Close the rear end of an underwater vehicle's pressure tube, for sea water at 0.7 MPa. The tube is 88.9 mm outside. From its end, the bore is 86.4 mm for the first 8 mm, narrows to 85 mm by 10 mm, and stays so to 23 mm. A lead-in 0.8 mm long opens its mouth to 87 mm. Three 3.4 mm holes, 120° apart and 4.5 mm from the end, are for M3 screws, and water gets into them. Equipment inside starts 28 mm in. Eight bought fittings with M10 studs, each with its own O-ring, must go through the cap. Their hexagons are 16 mm across flats and their plugs' sleeves 15.4 mm, with 7 mm between sleeves for fingers. The cap comes off for service. One per vehicle, twenty a year.

Pressure pushes the cap inward with about 4.0 kN. A 5 mm flange takes that on the tube's end at some 15 MPa, so the three screws only keep the cap from falling out.

It is turned from 6061-T6 and anodised. The 84.9 mm plug reaches 22 mm in and carries two 80 x 2.5 mm O-rings in 81 mm grooves, squeezed by 20 per cent. In their grooves they are 86 mm across, so they slip past the screw holes without being cut.

The floor is 7 mm thick, which gives the M10 threads over four turns. Seven ports on a 27 mm radius and one in the middle stand at least 23 mm apart, leaving about 8 mm between sleeves.

The screw holes are wet, so they must stay blind. The wall behind them is thickened to a 71 mm bore, against 73 mm further in, and 1.6 mm remains beyond the core holes, or about 0.9 mm at the drill's point.

The part in build123d (millimetres):

```python
"""Rear cap."""

import math
from build123d import *

PITCH = {3: 0.5, 4: 0.7, 5: 0.8, 6: 1, 8: 1.25, 10: 1.5}  # ISO 261 coarse
HULL_D = 88.9
HULL_RELIEF, RELIEF_L = 86.4, 8  # at the screw holes the bore is wider than the O-rings, which are 86 across in their grooves
CAP_FLANGE = 5
CAP_PLUG = 22
CAP_D = 84.9
CAP_SCREW = 4.5
CAP_BORE = 73
CAP_LAND = (71, 8)  # bore and height of the rear cap's thicker wall behind its screws, whose holes are wet and stay blind
CAP_GROOVES, GROOVE_W, GROOVE_D = (11, 16), 3.15, 81  # for two O-rings 80 x 2.5
PORT_RING = 27
Y = Vector(0, 1, 0)
Z = Vector(0, 0, 1)
CUT, UP = Mode.SUBTRACT, (Align.CENTER, Align.CENTER, Align.MIN)


def facing(point, way, x_way=None):
    """A place at the point whose z runs that way."""
    return Plane(origin=point, z_dir=way, x_dir=x_way).location


def ring_of(count, radius, first=0, at=(0, 0)):
    return [(at[0] + radius * math.cos(math.radians(a := first + 360 * k / count)), at[1] + radius * math.sin(math.radians(a))) for k in range(count)]


def rod(d, start, end, mode=Mode.ADD):
    way = Vector(end) - Vector(start)
    with Locations(facing(start, way)):
        Cylinder(d / 2, way.length, align=UP, mode=mode)


def hole(d, start, end):
    rod(d, start, end, CUT)


def holes(d, spots, low, high):
    with Locations(*[(*spot, low) for spot in spots]):
        Cylinder(d / 2, high - low, align=UP, mode=CUT)


def tapped(m, mouth, way, depth):
    """A blind thread, with its core hole three pitches deeper."""
    hole(m, mouth, Vector(mouth) + way * depth)
    hole(m - PITCH[m], mouth, Vector(mouth) + way * (depth + 3 * PITCH[m]))


def turned(profile, mode=Mode.ADD):
    """A profile of (radius, z), revolved."""
    with BuildSketch(Plane.XZ) as half:
        Polygon(*profile, align=None)
    revolve(half.sketch, Axis.Z, mode=mode)


def plain_turned(profile):
    with BuildPart() as piece:
        turned(profile)
    return piece.part


def make_sleeve(outside, bore, low, high):
    """A plain ring along z; here it cuts the O-ring grooves."""
    return plain_turned([(bore / 2, low), (outside / 2, low), (outside / 2, high), (bore / 2, high)])


CAP_SCREW_WAYS = [Y.rotate(Axis.Z, 120 * k) for k in range(3)]
CAP_THREADS = (4.5, 7)
CAP_FLOOR = 2
CAP_STEP = HULL_RELIEF - 0.1
CAP_OUTSIDE = [(CAP_D / 2 - 0.7, CAP_PLUG), (CAP_D / 2, CAP_PLUG - 1.5), (CAP_D / 2, RELIEF_L + 0.5), (CAP_STEP / 2, RELIEF_L - 0.5), (CAP_STEP / 2, 0), (HULL_D / 2, 0), (HULL_D / 2, -CAP_FLANGE)]
REAR_CAP_INSIDE = [(CAP_BORE / 2, CAP_PLUG), (CAP_BORE / 2, CAP_LAND[1] + 1), (CAP_LAND[0] / 2, CAP_LAND[1]), (CAP_LAND[0] / 2, CAP_FLOOR)]
PORTS = dict(zip(("depth", "right tail", "left front", "lamps", "right front", "left tail", "valve", "tether"), [*ring_of(7, PORT_RING, 90 + 180 / 7), (0, 0)]))  # x across the vehicle and z up it; the cap's own x and y run the opposite ways
PORT_HOLES = [(-x, -z) for x, z in PORTS.values()]


def end_cap(inside):
    """The flange lies under z = 0 and the plug, with its O-ring grooves, over it."""
    turned(CAP_OUTSIDE + inside[::-1])
    for z in CAP_GROOVES:
        add(make_sleeve(HULL_D, GROOVE_D, z, z + GROOVE_W), mode=CUT)
    for way in CAP_SCREW_WAYS:
        tapped(3, way * CAP_STEP / 2 + Z * CAP_SCREW, -way, CAP_THREADS[0])


with BuildPart() as cap:
    end_cap([*REAR_CAP_INSIDE, (0, CAP_FLOOR), (0, -CAP_FLANGE)])
    holes(10, PORT_HOLES, -CAP_FLANGE, CAP_FLOOR)

result = cap.part
```
